Closes a ring of eight hinged arms and carries a lit head. Datum: centre of the joint with the ring, z up, bearings from +x, anticlockwise. Sizes in mm.

- Ring below: posts every 45° from 0°, 5 thick, outer face at 52. Each has a slot open outward, 2.7 wide, 2.55 deep, going down 4.8. A loose 2 mm hinge pin at z -2.5 can slide out through it and must be kept in.
- Screw pilots, 1.75, at radius 39.5, 0/90/180/270°.
- Arms between the posts stop against a flat face at z 9.
- Head: flat collar, 84 across, seated at z 12; 50 N down.
- Lamp holder at z 12: 2.2 mm screws at radius 11, 135/315°, 4.5 deep. Lamp 0.6 W, room 40 °C.
- Two 1 mm wires enter under the collar, 6 anticlockwise of the 315° line.
- 25 a year.

A lamp sits just above, so I choose PETG. The arms' stop at z 9 and the head's seat at z 12 leave a plate 3 mm thick. It prints upside down on that plate, with the posts growing upward.

The eight posts stand on the ring's posts and bend inward to meet the plate. Under each is a tenon 2.4 mm square and 4.3 mm long. It fills the slot past the pin's height, so fitting the cap locks all eight pins without a clip.

Four 7 mm tubes take the screws that hold it down. Their heads sit deep in the tubes with 2 mm of plastic under them, so the collar lies flat and hides them. Two 5.5 mm bosses under the plate give the lamp holder's screws their depth. A groove 3 mm wide and 1.8 mm deep lets the wires in beneath the collar.

The model, in FreeCAD:

```python
"""Cap."""

import math
import FreeCAD as App
import Part
from FreeCAD import Vector

SIDES = 8
STEP = 360 / SIDES
POSTS = [k * STEP for k in range(SIDES)]
SQUARE_POSTS = POSTS[0::2]
RING_PLAN = (52, 8)
CAP_PLAN = (41.5, 8)
CAP_H = 12
SMALL_SCREW, SMALL_PILOT, SMALL_CLEAR = (2.2, 6.5, 4.2, 1.8), 1.75, 2.5
BOSS_D = 7
SMALL_BOSS_D = 5.5
POST_T = 5
TENON_W, TENON_T, TENON_L = 2.4, 2.4, 4.3
CAP_T, CAP_KNEE, CAP_TOP_R = 3, 4.3, 43.5
CAP_SCREW_R = 39.5
CAP_GRIP = 2
LEAD_POST = 315
LEAD_SIDE = 6
HOLDER_SCREW_R = 11
HOLDER_SCREW_AT = (135, 315)


def outline(plan, z=0):
    """The sixteen corners of a plan."""
    reach, post = plan
    return [polar(bearing, reach, side * post / 2, z) for bearing in POSTS for side in (-1, 1)]


def polar(bearing, out, side=0, z=0):
    """The point that lies out along a bearing and side to its left."""
    c, s = math.cos(math.radians(bearing)), math.sin(math.radians(bearing))
    return Vector(out * c - side * s, out * s + side * c, z)


def turned(shape, bearings):
    """Copies of a shape, turned about the axis from the x axis to each bearing."""
    return [shape.rotated(Vector(0, 0, 0), Vector(0, 0, 1), bearing) for bearing in bearings]


def radial(points, width):
    """An upright slab astride the x axis, from points given as (outward, up)."""
    corners = [Vector(x, -width / 2, z) for x, z in points]
    face = Part.Face(Part.makePolygon(corners + corners[:1]))
    return face.extrude(Vector(0, width, 0))


def tongue(centre, end, height):
    """Round-nosed pad that reaches in from a post to a screw."""
    r = BOSS_D / 2
    nose = Part.makeCircle(r, Vector(centre, 0, 0), Vector(0, 0, 1), 90, 270)
    sides = Part.makePolygon([Vector(centre, -r, 0), Vector(end, -r, 0), Vector(end, r, 0), Vector(centre, r, 0)])
    return Part.Face(Part.Wire([nose] + sides.Edges)).extrude(Vector(0, 0, height))


reach, under = RING_PLAN[0], CAP_H - CAP_T
corners = outline(CAP_PLAN, under)
cap = Part.Face(Part.makePolygon(corners + corners[:1])).extrude(Vector(0, 0, CAP_T))

# posts bent inward, each with a tenon that shuts its hinge pin in
post = radial([(reach - POST_T, 0), (reach, 0), (reach, CAP_KNEE), (CAP_TOP_R, CAP_H), (CAP_PLAN[0] - 2, CAP_H), (CAP_PLAN[0] - 2, under), (reach - POST_T, CAP_KNEE - 1.5)], RING_PLAN[1])
cap = cap.multiFuse(turned(post, POSTS)).removeSplitter()
tenon = radial([(reach - TENON_T, 0), (reach - TENON_T, 0.5 - TENON_L), (reach - TENON_T + 0.5, -TENON_L), (reach, -TENON_L), (reach, 0)], TENON_W)
cap = cap.multiFuse(turned(tenon, POSTS)).removeSplitter()

# four tubes, webbed to their posts, for the screws that hold it down
pad = tongue(CAP_SCREW_R, reach - POST_T + 0.5, under - 1)
cap = cap.multiFuse(turned(pad, SQUARE_POSTS)).removeSplitter()
tubes = [Part.makeCylinder(BOSS_D / 2, CAP_T + 1, polar(post, CAP_SCREW_R, 0, under - 1)) for post in SQUARE_POSTS]
cap = cap.multiFuse(tubes).removeSplitter()
for bearing in SQUARE_POSTS:
    cap = cap.cut(Part.makeCylinder(SMALL_CLEAR / 2, CAP_H, polar(bearing, CAP_SCREW_R)))
    cap = cap.cut(Part.makeCylinder(SMALL_SCREW[2] / 2 + 0.25, CAP_H - CAP_GRIP, polar(bearing, CAP_SCREW_R, 0, CAP_GRIP)))

# groove for the lamp lead, and bosses for the lamp holder
groove = Part.makeBox(reach, 3, 1.8, Vector(LEAD_SIDE, LEAD_SIDE - 1.5, CAP_H - 1.8))
cap = cap.cut(groove.rotated(Vector(0, 0, 0), Vector(0, 0, 1), LEAD_POST))
feet = [polar(bearing, HOLDER_SCREW_R, 0, CAP_H - 6) for bearing in HOLDER_SCREW_AT]
cap = cap.multiFuse([Part.makeCylinder(SMALL_BOSS_D / 2, 6, foot) for foot in feet]).removeSplitter()
for foot in feet:
    cap = cap.cut(Part.makeCylinder(SMALL_PILOT / 2, 6, foot))

result = cap.removeSplitter()
Part.show(result)
```
